Please design the second compound gear of a small servo. Its pin does not reach the floor: it is 1.47 mm across and stands on a nylon tower, 7.2 mm across, which rises inside the gear. All heights are from the gear's lower face. The tower's top is at 4.5 mm, and a bush face above is at 8.8 mm.

Both neighbours turn about one axis, 9.45 mm away:

- a driving pinion of 13 teeth, module 0.3, shift +0.5, from −0.45 to 1.45 mm; required ratio 50:13;
- a driven wheel of 37 teeth, module 0.4, shift −0.375, from 6.4 to 8.6 mm; ratio 3.7. Below it, from 1.65 mm up, is a 6.8 mm pinion that must be cleared.

At stall the gear passes 0.33 N m; it runs at 570 rpm in grease. Overlapping wheels need 0.4 mm between them at rest. Yearly need: 50,000.

The tower decides the shape: a hat, with the wheel as its brim and the pinion on its crown. The hat is 10 mm across outside and 7.8 mm inside, so it clears the tower by 0.3 mm all round and the neighbouring pinion by 1 mm. It rests on the tower's top.

The brim has 50 teeth of module 0.3 and is 1.2 mm thick. The upper pinion has 10 teeth of module 0.4. At stall it pushes with 0.33 N m / 2 mm = 165 N, so I use case-hardened 16MnCr5.

Cutting this hollow shape from bar would waste most of it, and a hob has no run-out above the hat. Metal injection moulding forms it in one piece, parted between wheel and hat.

Only the top 4.1 mm runs on the pin. That bore is reamed to 1.5 mm before hardening, leaving 0.95 mm of steel under the pinion's roots. The gear is 8.6 mm high, which leaves 0.2 mm of end play.

CAD program (build123d, mm):

```python
"""Second gear."""

import math
from collections import namedtuple
from build123d import *

HEAD_PROUD = 0.8
BOTTOM_H = 4
SLEEVE_H = 20.8
Z_BOTTOM = HEAD_PROUD
Z_SLEEVE = Z_BOTTOM + BOTTOM_H
Z_DECK = Z_SLEEVE + SLEEVE_H
DRAFT = 0.5
LEAD_IN = 0.3
EDGE_R = 0.3
Gear = namedtuple("Gear", "module teeth shift thinning root_r")
SECOND_WHEEL = Gear(0.3, 50, -0.5, 0.035, 0.15)
SECOND_PINION = Gear(0.4, 10, 0.5, 0.05, 0.12)
FIRST_FACE = 0.8
SECOND_FACE = 1.2
THIRD_FACE = 2.2
OUTPUT_FACE = 4.3
PRESSURE_ANGLE, TIP_CUT = 20, 0.2  # the pinions' tips are shortened by 0.2 modules, which leaves lands of 0.4
WHEEL_GAP = 0.45
REAR_BORE = 1.5
BORE_BREAK = 0.1
COLLAR_H = 0.25
HAT_D = 10
HAT_BORE = 7.8
HAT_DEPTH = 4.5
Z_FIRST = Z_DECK + COLLAR_H
Z_SECOND = Z_FIRST + FIRST_FACE + WHEEL_GAP
Z_THIRD = Z_SECOND + SECOND_FACE + WHEEL_GAP
Z_THIRD_WHEEL = Z_THIRD + OUTPUT_FACE + WHEEL_GAP
Z_GEARS_TOP = Z_THIRD_WHEEL + THIRD_FACE


def underside(z):
    return Plane((0, 0, z), x_dir=(1, 0, 0), z_dir=(0, 0, -1))


def pocket(d, depth, taper=0, lead=LEAD_IN):
    """A flat-bottomed hole with a lead-in, sunk from z = 0."""
    floor_r = d / 2 - (depth - LEAD_IN) * math.tan(math.radians(taper))
    with BuildPart() as hole:
        with BuildSketch(Plane.XZ):
            Polygon((0, 0), (d / 2 + lead, 0), (d / 2, -LEAD_IN), (floor_r, -depth), (0, -depth), align=None)
        revolve(axis=Axis.Z)
    return hole.part


def polar(radius, angle):
    return radius * math.cos(angle), radius * math.sin(angle)


def tip_radius(gear):
    return gear.module * (gear.teeth / 2 + gear.shift + 1 - TIP_CUT * (gear.shift > 0))


def gear_outline(gear):
    """Involute teeth with rounded roots, the first of them on +x. A wheel's roots are as much shallower as its pinion's tips are shorter."""
    alpha, step = math.radians(PRESSURE_ANGLE), 2 * math.pi / gear.teeth
    pitch_r, tip_r = gear.module * gear.teeth / 2, tip_radius(gear)
    base_r, floor_r = pitch_r * math.cos(alpha), tip_r - gear.module * (2.25 - TIP_CUT)
    thickness = gear.module * (math.pi / 2 + 2 * gear.shift * math.tan(alpha)) - gear.thinning

    def half(r):
        beta = math.acos(min(1, base_r / r))
        return thickness / 2 / pitch_r + math.tan(alpha) - alpha - math.tan(beta) + beta

    # the root's fillet touches the involute or, inside the base circle, the radius under it
    centre_r = floor_r + gear.root_r
    foot_r, fillet_end = math.sqrt(centre_r**2 - gear.root_r**2), half(base_r) + math.asin(gear.root_r / centre_r)
    if foot_r > base_r:
        foot_r, fillet_end = math.hypot(base_r, math.sqrt(centre_r**2 - base_r**2) - gear.root_r), half(centre_r) + gear.root_r / base_r
    radii = [foot_r + (tip_r - foot_r) * share for share in (0, 0.2, 0.4, 0.7, 1)]
    with BuildLine() as tooth:
        for side in (-1, 1):
            flank = [polar(r, side * half(r)) for r in radii]
            RadiusArc(polar(floor_r, side * fillet_end), flank[0], -side * gear.root_r)
            ThreePointArc(*flank[:3])
            ThreePointArc(*flank[2:])
        ThreePointArc(*(polar(tip_r, side * half(tip_r)) for side in (-1, 0, 1)))
        ThreePointArc(*(polar(floor_r, turn) for turn in (fillet_end, step / 2, step - fillet_end)))
    with BuildSketch() as outline:
        add(Face(Wire([edge.rotate(Axis.Z, 360 * k / gear.teeth) for k in range(gear.teeth) for edge in tooth.edges()])))
    return outline.sketch


def bore(d, start, end):
    """A reamed hole with both its edges broken."""
    r, mouth = d / 2, d / 2 + BORE_BREAK
    with BuildPart() as hole:
        with BuildSketch(Plane.XZ):
            Polygon((0, start), (mouth, start), (r, start + BORE_BREAK), (r, end - BORE_BREAK), (mouth, end), (0, end), align=None)
        revolve(axis=Axis.Z)
    return hole.part


length = Z_GEARS_TOP - Z_SECOND
with BuildPart() as gear:
    extrude(gear_outline(SECOND_WHEEL), amount=SECOND_FACE)
    with BuildSketch():
        Circle(HAT_D / 2)
    extrude(amount=Z_THIRD_WHEEL - WHEEL_GAP - Z_SECOND, taper=DRAFT)
    fillet(gear.edges().group_by(Axis.Z)[-1], EDGE_R)
    extrude(gear_outline(SECOND_PINION), amount=length)
    with Locations(underside(0)):
        add(pocket(HAT_BORE, HAT_DEPTH, DRAFT), mode=Mode.SUBTRACT)
    add(bore(REAR_BORE, HAT_DEPTH, length), mode=Mode.SUBTRACT)

result = gear.part
```
